Hung sliding doors need something at the floor to stop them swinging, without a rail across the doorway. The leaf is 25 mm thick and its bottom edge runs 12 mm above the floor. The seat for this piece is 3 mm above the floor, directly under the leaf, 124 mm long, with two M4 threads 41 mm each side of its middle for countersunk screws with 7.5 mm heads. The closed leaf ends 6 mm short of the seat's middle on the doorway side, and nothing may pass the seat's end on that side. One piece has to serve left and right doors, 1,200 a year. It takes a sideways push of 250 N from the leaf and a tread of 1,000 N, and should run dry and quietly.

Acetal slides dry against the leaf. At 1,200 a year a mould is hard to justify, so the piece is sawn from plate and machined in one set-up: a channel 152 mm long, 28 mm clear and 14 mm deep, with 4 mm walls and floor. The leaf has 1.5 mm of play on each side, 5 mm below it, and 9 mm of engagement.

When closed, only 56 mm of leaf is in the channel. A 250 N push at the top of the wall gives 250 × 14 / (56 × 4² / 6) = 23 MPa, well within acetal's strength.

Four holes form two pairs, so the channel sits 14 mm off centre either way: flush with the seat on the doorway side and 28 mm over it outside. A tread on that overhang reaches about 47 MPa and should be tested. The countersinks are recessed 0.7 mm, which puts the screw heads 0.5 mm below the channel's floor.

The part in FreeCAD (millimetres):

```python
"""Door guide: z = 0 is its underside, on the seat 3 mm above the floor; x = 0 is its own middle, 14 mm from the seat's."""

import FreeCAD as App
import Part
from FreeCAD import Vector

CLEAR = {4: 4.5, 6: 7, 8: 9}
SUNK_D = 4
SUNK_HIGH = 2.2
GUIDE_L, GUIDE_W, GUIDE_H, GUIDE_WALL, GUIDE_FLOOR = 152, 36, 18, 4, 4
GUIDE_SCREWS = (-41, 41)
GUIDE_SHIFT = 14  # each guide sits this far from its seat's middle, away from the doorway, on its own pair of holes
GUIDE_HOLES = sorted(y + shift for y in GUIDE_SCREWS for shift in (-GUIDE_SHIFT, GUIDE_SHIFT))
GUIDE_SINK, GUIDE_CHAMFER = 8, 2
HEAD_DROP = 0.5  # the DIN 965 heads lie under the running face, in recessed countersinks
GUIDE_RECESS = HEAD_DROP + SUNK_HIGH - (GUIDE_SINK - SUNK_D) / 2

channel = Part.makeBox(
    GUIDE_L, GUIDE_W - 2 * GUIDE_WALL, GUIDE_H,
    Vector(-GUIDE_L / 2, -GUIDE_W / 2 + GUIDE_WALL, GUIDE_FLOOR),
)

profile = Part.makePolygon([
    Vector(x, -GUIDE_W / 2, z)
    for x, z in (
        (-GUIDE_L / 2, 0),
        (GUIDE_L / 2, 0),
        (GUIDE_L / 2, GUIDE_H - GUIDE_CHAMFER),
        (GUIDE_L / 2 - GUIDE_CHAMFER, GUIDE_H),
        (-GUIDE_L / 2 + GUIDE_CHAMFER, GUIDE_H),
        (-GUIDE_L / 2, GUIDE_H - GUIDE_CHAMFER),
        (-GUIDE_L / 2, 0),
    )
])
guide = Part.Face(profile).extrude(Vector(0, GUIDE_W, 0)).cut(channel)

hole_r = CLEAR[SUNK_D] / 2
sink_r = GUIDE_SINK / 2
sink_z = GUIDE_FLOOR - GUIDE_RECESS
cone_h = sink_r - hole_r  # 90 degree countersink

for x in GUIDE_HOLES:
    guide = guide.cut(Part.makeCylinder(sink_r, GUIDE_H, Vector(x, 0, sink_z)))
    guide = guide.cut(Part.makeCone(hole_r, sink_r, cone_h, Vector(x, 0, sink_z - cone_h)))
    guide = guide.cut(Part.makeCylinder(hole_r, GUIDE_H + 1, Vector(x, 0, -1)))

result = guide
Part.show(result)
```
